- Swivel of an adjustable coolant jet on a lathe tool holder: it carries a tube and lets the setter aim it.
- Datum: the swivel's centre.
- Seat: a 60° cone in steel, its apex 10 mm behind the centre, fed by a 6 mm hole.
- Clamp: a countersunk M6 screw beside it, head 12 across, its axis 9.4 mm from the centre. The cone of the head presses on this part.
- Tube: 6 outside, 4 bore, joined for good.
- Coolant at 10 bar; no leak at any aim up to 25° from the seat's axis, sideways or away from the clamp screw. The cutter lies square to the line from the centre to the screw, so no real tilt towards the screw is needed.
- Make 1,000 a year.

A sphere seals in a cone at any angle, and with the apex 10 mm behind the centre it must be 10 mm across (10 x sin 30° = 5 radius). Free-cutting brass C360 is turned and drilled in one chucking, and it solders well.

The ball touches the cone on a ring 8.7 mm across. Ten bar on that area pushes out with only 59 N, which the screw easily holds.

The heel is cut flat 4.3 mm behind the centre, just wider than the 4 mm bore, so the sealing ring stays whole up to 29 degrees of tilt. Towards the clamp screw the ball may tilt only about 4 degrees: the 90 degree head presses 45 degrees from the seat's axis, and the cut front begins 40.5 degrees from the tube's. Past that the head bears on the socket's thin rim, and at about 5.5 degrees the tube meets the head.

The tube's socket is 6.1 across and 5.3 deep, with a floor that sets the tube's depth. The front is cut off at 3.8 mm, because past about 3.96 the sphere is narrower than the socket.

CAD program (OpenSCAD, mm):

```openscad
// Nozzle.

$fn = 96;

NOZZLE_R = 5;
TUBE_D = 6;
TUBE_BORE = 4;
NOZZLE_HEEL = -4.3;
NOZZLE_FACE = 3.8;
TUBE_START = -1.5;
TUBE_SOCKET_D = TUBE_D + 0.1;

eps = 0.01;

module nozzle() {
    difference() {
        intersection() {
            sphere(r = NOZZLE_R);
            translate([0, 0, NOZZLE_HEEL])
                cylinder(r = NOZZLE_R + 1, h = NOZZLE_FACE - NOZZLE_HEEL);
        }
        translate([0, 0, NOZZLE_HEEL - eps])
            cylinder(d = TUBE_BORE, h = NOZZLE_FACE - NOZZLE_HEEL + 2 * eps);
        translate([0, 0, TUBE_START])
            cylinder(d = TUBE_SOCKET_D, h = NOZZLE_FACE - TUBE_START + eps);
    }
}

nozzle();
```
